We need the plate that carries a rear wheel's gear motor on a mobile robot and lets the wheel follow a low spot. Make 200 a year, for dry indoor use.

Sizes are x along the plate, from the robot's middle toward its rear, and z above the floor, in mm. The plate turns about (175, 76) on a plain bush of rolled steel and PTFE, 10 inside, 12 across and 8 long. The motor axis is at (245, 76), with a 50 spigot and four M5 threads on a 70 circle at 45 degrees. Fixed guide screws, 10 across, stand at (310, 58) and (288, 142). At rest the first must carry the wheel load; the second must end the droop at 3 degrees. Washers at all three screws leave a gap of 9.0, and the plate must move freely in it.

A coil spring, 13.6 inside, pushes down at x = 245. Its top end is at z = 162 and it is 38 long at rest, giving 104 N. The wheel carries up to 550 N, 48 out from the plate's mid-plane. Stay within x 148 to 340 and z 32 to 185.

The plate is flat and everything on it is a hole, a slot or an edge, so I laser-cut it from aluminium 6061-T6. It is then faced to 8.6 mm, which leaves 0.4 of float in the 9.0 gap. The bush's seat is reamed to 12 H7. A rolled bush is made 0.03 to 0.065 oversize, so this seat already presses it; one of 11.98 would close its bore by a further 0.02, which can take up the running clearance on the screw.

The two slots share the stopping. Both are 10.6 wide for the 10 mm guides. The lower one ends exactly at rest and runs 1 degree past full droop. The upper one runs 2 degrees past rest and ends at 3 degrees. So each end of travel has one definite stop. At rest the lower guide takes at most 550 x 70 / 136 = 283 N from the wheel's load, or 3.3 MPa on 10 x 8.6 mm.

The spring stands on an edge at z = 124, over a tongue 8 wide and 8 high. The tongue's diagonal is 11.8, so it enters the 13.6 coil and keeps it in place. The motor bore is 50.4.

CAD program (build123d, mm):

```python
"""Swing arm."""

import math
from dataclasses import dataclass, replace
from build123d import *

X = Vector(1, 0, 0)
Y = Vector(0, 1, 0)
HERE = Location()
SIDE = Plane.XZ.location  # sketch in x, z; depth toward -y
CUT = Mode.SUBTRACT


def facing(point, normal, x_dir=None):
    """A frame at point whose z is normal."""
    return Plane(origin=point, x_dir=x_dir, z_dir=normal).location


def circle_of(pcd, count, start=0, z=0):
    return [Rot(0, 0, start + 360 * k / count) * Pos(pcd / 2, 0, z) for k in range(count)]


def both(size, middle=0):
    return middle - size, middle + size


CLEARANCE = {2: 2.4, 2.5: 2.9, 2.9: 3.4, 3: 3.4, 4: 4.5, 5: 5.5, 6: 6.6, 8: 9}
COUNTERBORE = {2: 4.4, 2.5: 5.2, 2.9: 7, 3: 6.2, 4: 7.8, 5: 9.5, 6: 11, 8: 14.5}
CAP, SUNK, BUTTON, TAPPING = "ISO4762", "ISO10642", "ISO7380", "TAPPING"


@dataclass(frozen=True)
class Screws:
    """One screwed joint, with thread lock in metal. Its seats lie on the tapped face, z toward the heads; grip is the length clamped."""
    m: float
    length: float
    grip: float
    seats: list
    head: str = CAP
    reach: float = 2  # how deep the head lies

    def at(self, *frames):
        return replace(self, seats=[frame * seat for frame in frames for seat in self.seats])

    @property
    def standard(self):
        return f"{self.head} {'' if self.head == TAPPING else 'M'}{self.m:g}x{self.length:g}"

    @property
    def name(self):
        kind = {CAP: "Cap", SUNK: "Countersunk", BUTTON: "Button", TAPPING: "Tapping"}[self.head]
        return f"{kind} screw {self.standard.split()[1]}"


WALL_T = 9.53
WHEEL_X = 245
WHEEL_D = 152
SWING_PIVOT, SWING_GUIDES, DROOP = (175, WHEEL_D / 2), ((310, 58), (288, 142)), 3  # x and z of the fixed screws; degrees
SWING_BOLT = (10, 12)
SWING_BUSH = (12, 8)
THRUST_WASHER = (20, 1.5)
SWING_FLOAT = 0.4  # end float under each shoulder screw; the arm is faced to the thickness that leaves it
SWING_T = SWING_BOLT[1] - 2 * THRUST_WASHER[1] - SWING_FLOAT
SPRING_Z = (124, 162)
SPRING_TONGUE = 8
GEARHEAD_SCREWS = Screws(5, 16, WALL_T, circle_of(70, 4, 45))


def rod(d, z0, z1, *at, mode=Mode.ADD):
    with Locations(*[frame * Pos(0, 0, (z0 + z1) / 2) for frame in at or [HERE]]):
        Cylinder(d / 2, abs(z1 - z0), mode=mode)


def bore(d, z0, z1, *at):
    rod(d, z0, z1, *at, mode=CUT)


def block(xs, ys, zs, mode=Mode.ADD):
    with Locations(tuple(sum(span) / 2 for span in (xs, ys, zs))):
        Box(*(abs(b - a) for a, b in (xs, ys, zs)), mode=mode)


def slab(face, z0, z1, at=HERE, mode=Mode.ADD):
    extrude(at * Pos(0, 0, min(z0, z1)) * face, abs(z1 - z0), dir=Plane(at).z_dir, mode=mode)


def outline(points, radius=0):
    face = Face(Wire.make_polygon(points))
    return face.fillet_2d(radius, face.vertices()) if radius else face


def wrap(*circles):
    """The face inside a band drawn counterclockwise round circles (x, y, r) and corners (x, y)."""
    circles = [(Vector(c[0], c[1]), c[2] if len(c) > 2 else 0) for c in circles]
    pairs = list(zip(circles, circles[1:] + circles[:1]))
    normals = [math.atan2((q - p).Y, (q - p).X) - math.acos((r - s) / (q - p).length) for (p, r), (q, s) in pairs]
    edges = []
    for k, ((p, r), (q, s)) in enumerate(pairs):
        start, sweep = normals[k - 1], (normals[k] - normals[k - 1]) % math.tau
        ways = [Vector(math.cos(start + sweep * f), math.sin(start + sweep * f)) for f in (0, 0.5, 1)]
        if r:
            edges.append(Edge.make_three_point_arc(*(p + way * r for way in ways)))
        edges.append(Edge.make_line(p + ways[2] * r, q + ways[2] * s))
    return Face(Wire(edges))


def clearance(screws, sunk=0):
    """The holes in the clamped piece; sunk is the depth of a counterbore."""
    d = CLEARANCE[screws.m]
    bore(d, -0.3, screws.grip, *screws.seats)
    if screws.head == SUNK:
        head = 2.24 * screws.m + 1
        with Locations(*[s * Pos(0, 0, screws.grip + 0.5 - (head - d) / 4) for s in screws.seats]):
            Cone(d / 2, head / 2, (head - d) / 2, mode=CUT)
    elif sunk:
        bore(COUNTERBORE[screws.m], screws.grip, screws.grip + sunk, *screws.seats)


def motor_seat(thickness=WALL_T):
    axle = facing((WHEEL_X, -thickness / 2, WHEEL_D / 2), Y, X)
    bore(50.4, 0, thickness, axle)
    clearance(GEARHEAD_SCREWS.at(axle))


pivot, seat_z = Vector(SWING_PIVOT), SPRING_Z[0]
with BuildPart() as arm:
    slab(outline([(161, 62), (212, 41), (324, 44), (324, 80), (302, 160), (272, 160), (266, seat_z), (230, seat_z), (161, 88)], 5),
         *both(SWING_T / 2), SIDE)
    block(both(SPRING_TONGUE / 2, WHEEL_X), both(SWING_T / 2), (seat_z, seat_z + SPRING_TONGUE))
    motor_seat(SWING_T)
    bore(SWING_BUSH[0], *both(WALL_T), SIDE * Pos(pivot))  # reamed to H7; the rolled bush is oversize and brings the press
    for guide, span in zip(map(Vector, SWING_GUIDES), ((0, DROOP + 1), (-2, DROOP))):  # one slot's end bears the robot, the other's ends the droop
        ends = [pivot + (guide - pivot).rotate(Axis.Z, angle) for angle in span]
        way = (ends[1] - ends[0]).normalized() * 0.3
        slab(wrap(*((p.X, p.Y, SWING_BOLT[0] / 2 + 0.3) for p in (ends[0] + way, ends[1] - way))), *both(WALL_T), SIDE, CUT)

result = arm.part
```
